A small gear motor lies across the palm of a prosthetic hand, screwed in by its nose, and its free tail needs steadying; the same support must offer the back shell a fixing point. Measured from an M2.5 thread in the flat chassis, the motor's axis runs 5.3 mm above the face and 11.1 mm toward the fingers; the can is 10 mm across and ends 1.2 mm thumbward of the thread's centre in a 7 mm cap, whose leads turn toward the wrist. The shell's M2.5 screw comes down 17 mm toward the fingers onto a seat 13.9 mm above the face, and another motor's lead pair, which passes a 1.46 mm bore, crosses the chassis 5 mm thumbward and 3.5 mm fingerward and needs holding. Loads are the 14 g motor's shaking and knocks on the shell; make 300 a year.

Three jobs meet in a few millimetres under light load, so one PA12 print does them all: motor support, shell post and, with a drop of silicone, lead clip.

The saddle is 6 mm wide and slides over the motor's tail from the side. Its 10.3 mm bore leaves 0.15 mm all round, which steadies the can's last 1.8 mm without straining the nose thread. The bore is open toward the chassis, because only 0.3 mm remains under the motor and a printed web there would be too thin. A 2.6 mm slot on the bore's wrist side takes the leads. A 1.4 mm wall closes it toward the wrist, so they run out along the can, through the saddle's side face.

One M2.5 screw through a low foot holds it. The back shell, screwed to the post 17 mm away, stops it from turning about that screw. The post rises to 13.9 mm and has a 3.5 mm hole, 4.6 mm deep, for a hot-set M2.5 insert, since the shell comes off for service.

A small ear carries a 1.4 mm eye with a 1.1 mm throat for the passing leads. The throat alone doesn't hold them: two leads that share a 1.46 mm bore are at most 0.73 mm thick each, and slip through it one after the other, in or out. So once both are in, a drop of silicone fills the throat and sets round them. It is a neutral-curing one, since the acid that other silicones give off attacks copper, and it can be picked out again when the leads have to come off.

The model, in build123d:

```python
"""Motor saddle. Holds the motor's tail and takes a screw of the back shell.

X points toward the thumb, Y away from the chassis, Z toward the fingers. The origin is the hand's:
the chassis thread that holds the saddle has its mouth at (-22.5, 2.6, 42).
"""

from build123d import *

ADD = Mode.ADD
CUT = Mode.SUBTRACT
SWIVEL_FOOT, SWIVEL_TILT = (17, -10.2, 0), 8
MOTOR_BORE = 10.3
COLUMN_TOP = 53.6
SWIVEL_MODULE = 0.5
SWIVEL_TEETH = 30
SWIVEL_WIDTH = 3
SWIVEL_WORM_D = 6
SWIVEL_CENTRES = (SWIVEL_MODULE * SWIVEL_TEETH + SWIVEL_WORM_D) / 2
EAR_BACK = 5
EYE_D, EYE_THROAT, SADDLE_EYE = 1.4, 1.1, (-17.5, 45.5)
CHASSIS_BACK = 2.6
SADDLE_SCREW, SADDLE_HALF, SADDLE_BACK = (-22.5, 42), 3, 16.5
BACK_SCREWS = [(-22.5, 59), (22.5, 59)]


def profile(plane, corners):
    """A closed outline through corners (u, v) or (u, v, radius)."""
    with BuildSketch(plane) as sketch:
        with BuildLine():
            Polyline(*[c[:2] for c in corners], close=True)
        make_face()
        for u, v, radius in [c for c in corners if len(c) == 3]:
            fillet(sketch.vertices().sort_by_distance((u, v, 0))[0], radius)
    return sketch.sketch


def slab_x(corners, x, mode=ADD):
    """An outline in (y, z), extruded over the span x."""
    extrude(profile(Plane.YZ.offset(x[0]), corners), x[1] - x[0], dir=(1, 0, 0), mode=mode)


def brick(x, y, z, mode=ADD):
    with Locations((x[0], y[0], z[0])):
        Box(x[1] - x[0], y[1] - y[0], z[1] - z[0], align=Align.MIN, mode=mode)


def round_x(d, at, x, mode=CUT):
    """A hole, or with ADD a boss, along X at (y, z)."""
    with Locations((sum(x) / 2, *at)):
        Cylinder(d / 2, x[1] - x[0], rotation=(0, 90, 0), mode=mode)


def round_y(d, at, y, mode=CUT):
    with Locations((at[0], sum(y) / 2, at[1])):
        Cylinder(d / 2, y[1] - y[0], rotation=(90, 0, 0), mode=mode)


SWIVEL = Pos(SWIVEL_FOOT) * Rot(-SWIVEL_TILT, 0, 0)
SWIVEL_DRIVE = SWIVEL * Pos(0, SWIVEL_CENTRES, COLUMN_TOP + SWIVEL_WIDTH / 2) * Rot(0, 90, 0)
SWIVEL_WORM_AT = (SWIVEL_DRIVE.position.Y, SWIVEL_DRIVE.position.Z)

(x, foot_z), (y, z), top = SADDLE_SCREW, SWIVEL_WORM_AT, BACK_SCREWS[0][1] + 3
span, (eye_x, eye_z) = (x - SADDLE_HALF, x + SADDLE_HALF), SADDLE_EYE
with BuildPart() as saddle:
    slab_x([(CHASSIS_BACK, foot_z - 3), (EAR_BACK, foot_z - 3), (EAR_BACK, foot_z + 2.8), (11, foot_z + 2.8, 2), (SADDLE_BACK, z - 1, 4), (SADDLE_BACK, top), (5.5, top, 2), (CHASSIS_BACK, z + 5.5)], span)
    round_x(MOTOR_BORE, (y, z), span)
    brick(span, (0, y), (z - 2.8, z + 2.8), CUT)
    brick(span, (y - 1.3, y + 1.3), (z - 6.9, z), CUT)
    round_y(3.5, BACK_SCREWS[0], (SADDLE_BACK - 4.6, SADDLE_BACK))
    round_y(2.7, SADDLE_SCREW, (0, EAR_BACK))
    brick((x, eye_x + 1.6), (CHASSIS_BACK, EAR_BACK), (eye_z - 1.9, eye_z + 1.9))  # ear for the passing leads; silicone closes its throat once they are in
    round_y(EYE_D, SADDLE_EYE, (0, EAR_BACK))
    brick((eye_x, 0), (0, EAR_BACK), (eye_z - EYE_THROAT / 2, eye_z + EYE_THROAT / 2), CUT)

result = saddle.part
```
